To read the water level in a planter's tank without touching the water, two equal electrodes go side by side on the outside of its front wall, one sensing and one grounded, which makes 100,000 a year. Measured up from the tank's underside, the water ranges from 1.2 to 20.7 mm and the rim is at 22.7; the 1.2 mm plastic wall is straight, with 1° of draft, down to 13.8 mm, then curves under with an outside radius of 14 mm. The straight front is 18.6 mm wide before its corners begin, and a thin shielded lead is soldered to each pair.

A capacitive reading needs metal close to the wall over the whole range of the water. Self-adhesive copper foil, 0.1 mm thick, lies flat on the plastic and takes solder. It is blanked in a press, and one end is rolled to the tank's 14 mm radius so that it doesn't spring off the curve.

The straight part is 8.6 mm long and ends just under the rim. The roll covers 65° and ends in a 1 mm straight leg. Together they reach from about 1 to 22 mm above the underside, so the signal changes from nearly empty to full. A flat strip that stopped where the curve begins would miss everything under 13.8 mm.

The width is 8 mm. Two strips with a 2 mm gap take 18 mm, which just fits the straight front, so neither has to bend in two directions.

CAD program (CadQuery, mm):

```python
"""Level electrode, drawn rolled, with its straight part lying flat: on the tank, -x points up the wall, +z into it, and the origin is where the curve begins, 13.8 mm above the underside."""

import cadquery as cq

TANK_HEEL_R = 14  # outside radius of the heel, the curve under the tank's front wall
FOIL_T = 0.1
FOIL_LEG = 1  # stays straight at the end of a rolled foil
LEVEL_FOIL = (8, 8.6, 65)  # width, straight length and degrees round the tank's heel


def rolled_foil(width, straight, radius, angle):
    """Straight along -x, and rolled up from the origin."""
    roll_z = radius + FOIL_T
    foil = (
        cq.Workplane("YZ")
        .moveTo(0, FOIL_T / 2)
        .rect(width, FOIL_T)
        .revolve(angle, (0, roll_z), (-1, roll_z))
    )
    flat = (
        cq.Workplane("XY")
        .box(straight, width, FOIL_T, centered=(False, True, False))
        .translate((-straight, 0, 0))
    )
    leg = (
        cq.Workplane("XY")
        .box(FOIL_LEG, width, FOIL_T, centered=(False, True, False))
        .rotate((0, 0, roll_z), (0, -1, roll_z), angle)
    )
    return foil.union(flat).union(leg)


width, straight, angle = LEVEL_FOIL

result = rolled_foil(width, straight, TANK_HEEL_R, angle)
```
